An armchair needs a stout post under the front of each arm, 12,000 a year, to carry 600 N when the sitter pushes up and to resist lifting out when he leans back. On the post's axis, from the seat's top face, a 24 mm socket runs down 44 mm through the seat and into a bearer, to a flat floor with 9 mm of wood under it that can be reached from below; the axis is 31° off square to the seat. The arm's 18 mm socket opens at 186 mm, 32° off square, and has a flat floor at 209 mm. Seen from above, the 600 N lands up to 132 mm from the post's foot, which makes about 80 Nm at the seat, in dry indoor air.

The foot decides the size. In ash, a 23.8 mm tenon under 80 Nm bends at 60 MPa, against about 100 MPa that breaks it.

The post is turned, 253 mm long, and both ends bear on their sockets' floors, so the load goes straight down the wood. For that the shoulder must not touch first. At a 31° lean, the seat's face rises 9 mm from the axis to the rim of a 30 mm shoulder, so I set the shoulder 15 mm up.

Above it the post swells to 40 mm, then slims through about 25 mm to a 17.8 mm tip. The tip is parallel for 30 mm, enough for 23 mm of socket and its slanted mouth.

Glue alone might let the foot creep out, so a 4 × 40 mm screw from below pulls it down. Its 2.8 mm pilot is drilled 32 mm up the axis after turning.

CAD program (CadQuery, mm):

```python
"""Arm post."""

import cadquery as cq

PLAY = 0.2  # glue line, off each tenon's diameter
GLUE_ROOM, LEAD = 1, 1  # the pilot's room beyond the screw's point, and the chamfer on each tenon's end
SCREW_L = 40
SCREW_PILOT = 2.8
POST_D, POST_TOP_D = 24, 18
POST_SHOULDER_D, POST_SHOULDER_Z = 30, 15
POST_TURNING = [(42, 46, 70), (24, 105, 250)]
POST_BELOW, POST_SCREW_Z = 44, 53  # the tenon passes through the seat and is screwed down on its socket's floor in the cleat
ARM_TENON = 30
POST_L = 209  # from the seat to the end of the tenon in the arm


def blended(corners):
    """A face through corners (x, y, radius)."""
    points = [corner[:2] for corner in corners]
    sketch = cq.Sketch().polygon(points + points[:1])
    for x, y, radius in corners:
        if radius:
            sketch = sketch.reset().vertices(cq.selectors.NearestToPointSelector((x, y, 0))).fillet(radius)
    return sketch.reset()


def turning(low, stations, high):
    """A turned stick along z. Each end is a chamfered tenon (socket's diameter, z of the end, z where it stops being parallel)."""
    (low_d, bottom, low_z), (high_d, top, high_z) = low, high
    low_r, high_r = (low_d - PLAY) / 2, (high_d - PLAY) / 2
    profile = blended([(0, bottom, 0), (low_r - LEAD, bottom, 0), (low_r, bottom + LEAD, 0), (low_r, low_z, 0),
                       *((d / 2, z, radius) for d, z, radius in stations),
                       (high_r, high_z, 0), (high_r, top - LEAD, 0), (high_r - LEAD, top, 0), (0, top, 0)])
    return cq.Workplane("XZ").placeSketch(profile).revolve(360, (0, 0, 0), (0, 1, 0))


post = turning(
    (POST_D, -POST_BELOW, POST_SHOULDER_Z),
    [(POST_SHOULDER_D, POST_SHOULDER_Z, 0), *POST_TURNING],
    (POST_TOP_D, POST_L, POST_L - ARM_TENON),
)

pilot = (
    cq.Workplane("XY", origin=(0, 0, -POST_BELOW))
    .circle(SCREW_PILOT / 2)
    .extrude(POST_BELOW + SCREW_L - POST_SCREW_Z + GLUE_ROOM)
)

result = post.cut(pilot)
```
